A push rod inside each fork of a pallet truck drives the load rollers down. Its length sets the height of the fork's tip, so it must be adjustable in place.

- The rod's two end pins are 790 mm apart. Measure from the pins.
- At each end, a clevis with a solid steel block reaches from 50 to 120 mm from its pin. The blocks are 31.7 mm wide at the heel and 25.4 mm at the tip. Either can be tapped up to 44 mm deep, to suit the bar.
- The push is 36 kN at worst.
- With both pins in place, the length must change by 3 mm either way, at no more than 1.2 mm per turn. A spanner reaches the bar from below.
- Leave thread for a lock nut at each end, 11 mm thick at the heel and 6 mm at the tip.
- Damp floors are possible; 400 a year.

Buckling decides the diameter. A 28.6 mm bar over 790 mm holds π²EI/L² = 109 kN, three times the push. At 20 mm it would fail at 26 kN.

Fine adjustment comes from two right-hand threads of different pitch, M22 × 2.5 at the heel and M20 × 1.5 at the tip. One turn drives the bar into one block and out of the other, so the length changes by only 1 mm. The larger thread goes into the wider block.

Each thread is 60 mm long with its relief groove: 32 mm sits in the block, and the rest serves the lock nut and the adjustment. The smallest section is the 17.9 mm groove at the tip, at 36,000 / 252 = 143 MPa, which C45 carries.

The bar is turned from stock at its full diameter, 614 mm long, and zinc plated against damp. Two flats, 24 mm across, take the spanner.

CAD program (build123d, mm):

```python
"""Rod bar. Along z from the heel pin. Its two pitches differ by 1 mm, so a turn at its flats, with both ends pinned, sets the fork's tip by 4 mm."""

from build123d import *

SIDES = (-1, 1)
ROD_L = 790
ROD_BAR = 28.575
ROD_START = 50
BLOCK_L = 70
ROD_FLATS = 24
FLATS_AT = (170, 202)
HEEL_THREAD = 22
HEEL_PITCH = 2.5
TIP_THREAD = 20
TIP_PITCH = 1.5
ROD_ENGAGED = 32
ROD_SPARE = 28
ROD_END = ROD_START + BLOCK_L - ROD_ENGAGED


def outline(*corners):
    """A polygon of (x, y), or (x, y, radius) for a round corner."""
    with BuildSketch() as sketch:
        Polygon(*[tuple(c)[:2] for c in corners], align=None)
        for x, y, r in (c for c in corners if isinstance(c, tuple) and len(c) == 3 and c[2]):
            fillet(sketch.vertices().sort_by_distance((x, y, 0))[0], r)
    return sketch.sketch


def rect(x0, x1, y0, y1, r=0):
    return outline((x0, y0, r), (x1, y0, r), (x1, y1, r), (x0, y1, r))


def centred(w, h, r=0, x=0, y=0):
    return rect(x - w / 2, x + w / 2, y - h / 2, y + h / 2, r)


def pad(sketch, z0, z1, plane=Plane.XY, mode=Mode.ADD):
    """Extrudes a sketch between two heights over a plane."""
    extrude(Location(plane.offset(z0)) * sketch, amount=z1 - z0, dir=plane.z_dir, mode=mode)


def cut(sketch, z0, z1, plane=Plane.XY):
    pad(sketch, z0, z1, plane, Mode.SUBTRACT)


def turned(*corners, plane=Plane.XY, mode=Mode.ADD):
    """Revolves a half section of (radius, height), or (radius, height, chamfer), about a plane's normal."""
    points = []
    for k, c in enumerate(corners):
        p = Vector(c[:2])
        points += [p + (Vector(corners[(k + s) % len(corners)][:2]) - p).normalized() * c[2] for s in SIDES] if len(c) == 3 else [p]
    section = Face(Wire.make_polygon([plane.from_local_coords((p.X, 0, p.Y)) for p in points]))
    revolve(section, Axis(plane.origin, plane.z_dir), mode=mode)


bar, shoulder = ROD_BAR / 2, ROD_END + ROD_ENGAGED + ROD_SPARE

def end(r, pitch):
    root, relief = r - 0.7 * pitch, shoulder - 2 * pitch - 1
    return [(0, ROD_END), (r, ROD_END, 0.8 * pitch), (r, relief), (root, relief), (root, shoulder), (bar, shoulder, 1)]

with BuildPart() as p:
    turned(*end(HEEL_THREAD / 2, HEEL_PITCH), *[(a, ROD_L - z, *c) for a, z, *c in reversed(end(TIP_THREAD / 2, TIP_PITCH))])
    for s in SIDES:
        cut(centred(ROD_FLATS, ROD_BAR, 0, s * ROD_FLATS), *FLATS_AT)

result = p.part
```
